Between the left wheels of a robot mower, blades reach out to 216 mm from the midline; this guard keeps feet away from them. With x outward from the midline, y rearward from the front axle and z up from the ground, it fixes under a flat shelf of the hull at z 147, which has blind screw bosses at (202, 256) and (202, 378). A hull screw at (196, 318) must stay reachable from below.

The front tyre sweeps a radius of 150 round (190, 0), the rear tyre comes forward to y 436 outside x 229, and a side panel hangs outside x 291; above z 119 it leans in, to x 280 at z 147. Behind the shelf the hull comes down again, with a wall at y 434. Inside, the cutting deck moves up and down out to x 223, up to z 125. Grass up to 95 high has to get in from the front, and kerbs need everything above z 65. It meets stones, wet grass and knocks; 12,000 are needed a year.

Stones and wet grass call for a tough plastic that doesn't take up water, so I mould it in PP-GF30 with 3.3 mm walls. It is one open shell: a flange under the shelf, a sloping shoulder and a skirt on the three outer sides, down to z 72. The leaning faces stiffen it and let it leave the mould straight.

In plan the front face starts at (184, 154), just outside the tyre's sweep, and runs back and outward to x 289. The outer face stays near x 290, clear of the side panel. Four slots at 23 mm pitch, about 15 wide, rise to z 101 in the front skirt, so grass taller than the skirt's edge comes in upright.

Two screws from below hold the flange, and a 12 mm hole lets a driver reach the hull's screw. Where the rear skirt runs out at a slant, I end it on a land 0.8 mm wide, since a knife edge would neither fill nor last.

The model, in FreeCAD:

```python
"""Left guard."""

import FreeCAD as App
import Part
from FreeCAD import Vector

WALL = 3.3
SEAM = 0.3  # between the guard's rear end and the hull's wall at BAY_REAR
FAR = 900
CLEAR = 4.6
REAR_FLOOR, FRONT_FLOOR, SHELF = 62, 86, 147
BAY_REAR = 434
BODY_SCREWS = [(92, 74, 218, FRONT_FLOOR), (152, 152, 206, SHELF), (196, 318, 204, SHELF), (190, 458, 206, REAR_FLOOR), (184, 618, 214, REAR_FLOOR), (50, 620, 214, REAR_FLOOR)]  # x, y, top, foot
GUARD_SCREWS = [(202, 256), (202, 378)]
HATCH_PITCH = 7
GUARD_PLAN, GUARD_INNER = ((183, 154), (289, 198), (290, 398), (214, 430)), 184
GUARD_FOOT, GUARD_KNEE, GUARD_EAVE, GUARD_STEP = 72, 108, 137, 14
GUARD_LAND = 0.8  # where the skirt runs out against the hull's wall
COMB_TOP, COMB_PITCH, COMB_GAP, COMBS = 101, 23, 15, 4
BACK = Vector(0, 1, 0)


def prism(points, way):
    """A closed outline through points, extruded along a vector."""
    return Part.Face(Part.makePolygon([*points, points[0]])).extrude(way)


def slab(x0, x1, y0, y1, z0, z1):
    return Part.makeBox(x1 - x0, y1 - y0, z1 - z0, Vector(x0, y0, z0))


def hole(x, y, z0, z1, d):
    return Part.makeCylinder(d / 2, z1 - z0, Vector(x, y, z0))


def under(solid, point, normal):
    """The part of a solid that lies behind a plane."""
    block = Part.makeBox(4 * FAR, 4 * FAR, 2 * FAR, Vector(-2 * FAR, -2 * FAR, 0))
    block.Placement = App.Placement(point, App.Rotation(Vector(0, 0, 1), normal)) * block.Placement
    return solid.cut(block).Solids[0]


def guard_hull(d):
    """Skirt, chamfer and sloping top on each of the three outer sides, drawn in by d."""
    r = 7  # rounding of the outer edges
    core = slab(100 + r, FAR, 0, FAR, 40 + r, SHELF - r)
    for a, b, run in zip(GUARD_PLAN, GUARD_PLAN[1:], (34, 44, 20)):
        a, b = Vector(*a, 0), Vector(*b, 0)
        inward = Vector(a.y - b.y, b.x - a.x, 0).normalize()
        steps = [(0, GUARD_FOOT), (1.5, GUARD_KNEE), (GUARD_STEP, GUARD_EAVE), (GUARD_STEP + run, SHELF)]
        for (s0, z0), (s1, z1) in zip(steps, steps[1:]):
            normal = (b - a).cross(inward * (s1 - s0) + Vector(0, 0, z1 - z0)).normalize()
            core = under(core, a + inward * s0 + Vector(0, 0, z0) - normal * r, normal)
    return core.makeOffsetShape(r - d, 1e-4, inter=True, join=0)


def make_comb(u):
    """A gap in the front skirt, u from its outer corner, with rounded top corners."""
    corner = Vector(*GUARD_PLAN[1], 0)
    front = (Vector(*GUARD_PLAN[0], 0) - corner).normalize()  # runs inward along the front skirt
    out = Vector(-front.y, front.x, 0)
    outline = [(u - 1, 60), (u + COMB_GAP + 1, 60), (u + COMB_GAP - 1, COMB_TOP), (u + 1, COMB_TOP)]
    comb = prism([corner + front * s + Vector(0, 0, z) - out * 9 for s, z in outline], out * 18)
    edges = [e for e in comb.Edges if abs(e.Length - 18) < 1e-4 and abs(e.CenterOfMass.z - COMB_TOP) < 1e-4]
    return comb.makeFillet(3, edges)


def make_guard_left():
    outer, inner = guard_hull(0), guard_hull(WALL)
    guard = outer.cut([inner, slab(0, FAR, 0, FAR, 0, GUARD_FOOT), slab(0, GUARD_INNER, 0, FAR, 0, FAR), slab(0, FAR, BAY_REAR - SEAM, FAR, 0, FAR)])

    rear = inner.common(slab(0, FAR, BAY_REAR - SEAM - GUARD_LAND, FAR, 0, FAR))
    land = min(rear.Faces, key=lambda f: f.CenterOfMass.y)
    guard = guard.cut(land.extrude(BACK * (GUARD_LAND + SEAM))).removeSplitter()

    guard = guard.cut([make_comb(20 + k * COMB_PITCH) for k in range(COMBS)])

    lowered = outer.translated(Vector(0, 0, -0.8))
    hatches = []
    for x in range(216, 290, HATCH_PITCH - 1):
        outline = [(x, 150), (x + 2.6, 150), (x - 27.4, 250), (x - 30, 250)]
        z0, z1 = GUARD_EAVE + 0.3, SHELF + 1
        hatches.append(prism([Vector(px, py, z0) for px, py in outline], Vector(0, 0, z1 - z0)).cut(lowered))
    guard = guard.cut(hatches)

    guard = guard.cut([hole(*BODY_SCREWS[2][:2], SHELF - 5, SHELF + 1, 12), *(hole(x, y, SHELF - 5, SHELF + 1, CLEAR) for x, y in GUARD_SCREWS)])
    return guard.removeSplitter()


result = make_guard_left()
Part.show(result)
```
